A table's rail has to hook onto a leg without tools, then be clamped there by two studs, and this part is the leg's half of that joint. Its face lies 2 mm below the crown of a 30 mm round leg, where the round is 15 mm wide; the leg is cylindrical from 56 mm below to 42 mm above the rail's top edge, the datum. The studs sit 12.5 and 39.5 mm below the datum when home. Each has an 8 mm head and a 5 mm neck; clamped, its 90 degree cone starts 3 mm behind the face, and slack it comes out up to 1.5 mm more. The joint must not lift out once clamped. Dowel holes of 8 mm cross the leg's axis 5 mm below and 21 mm above the datum. A stud pulls with about 1,000 N. 2,000 a year, indoors.

At 2,000 a year a stamping die is not worth building, so the plate is laser-cut from 4 mm S355, countersunk from both faces, tumbled and zinc-plated. At 14 mm wide it stays inside the leg's round.

Each keyhole has an 8.5 mm mouth and a 5.3 mm slot, with a drop of 10 mm. A 7 mm countersink behind the seat takes the stud's cone 0.85 mm deep, and that stops it rising. A 10.5 mm countersink behind the mouth draws a pushed-in head out again as the rail goes down. The 10 mm drop keeps these two countersinks apart.

Three wood screws, 13 mm above and 20 and 47 mm below the datum, put one on each side of every keyhole and miss the dowel holes. Their heads sink 0.2 mm, clear of the sliding rail.

CAD program (CadQuery, mm):

```python
"""Keyhole plate. Its face is z = 0."""

import cadquery as cq

LONG_H = 52
PLATE_W = 14
PLATE_T = 4
PLATE_SCREWS = (13, -20, -47)  # one on each side of every keyhole
PLATE_L = PLATE_SCREWS[0] - PLATE_SCREWS[-1] + PLATE_W
PLATE_MID = (PLATE_SCREWS[0] + PLATE_SCREWS[-1]) / 2
STUD_PITCH = 27
STUDS = (-(LONG_H - STUD_PITCH) / 2, -(LONG_H + STUD_PITCH) / 2)
DROP = 10  # from a keyhole's mouth to its seat
MOUTH_D = 8.5
SLOT_W = 5.3
SEAT_D = 7  # a countersink in the back: a head that is drawn into it cannot rise in the slot
LEAD_D = 10.5  # a countersink in the back of each mouth: it draws the head of a slack stud out behind the slot
SINK = 0.2  # the screws' heads lie below the face on which the rail slides
HEAD_D = 7
CLEAR_D = 3.8
SEATS = [(0, y) for y in STUDS]
MOUTHS = [(0, y + DROP) for y in STUDS]

# the back, seen from behind, with y still up
back = cq.Workplane(cq.Plane(origin=(0, 0, -PLATE_T), xDir=(-1, 0, 0), normal=(0, 0, -1)))

part = (
    cq.Workplane("XY")
    .pushPoints([(0, PLATE_MID)])
    .slot2D(PLATE_L, PLATE_W, 90)
    .pushPoints([(0, y + DROP / 2) for y in STUDS])
    .slot2D(DROP + SLOT_W, SLOT_W, 90)
    .extrude(-PLATE_T)
)
part = part.copyWorkplane(back).pushPoints(MOUTHS).cskHole(MOUTH_D, LEAD_D, 90)
part = part.copyWorkplane(back).pushPoints(SEATS).cskHole(SLOT_W, SEAT_D, 90)
part = (
    part.copyWorkplane(cq.Workplane("XY"))
    .pushPoints([(0, y) for y in PLATE_SCREWS])
    .cskHole(CLEAR_D, HEAD_D + 2 * SINK, 90)
)

result = part
```
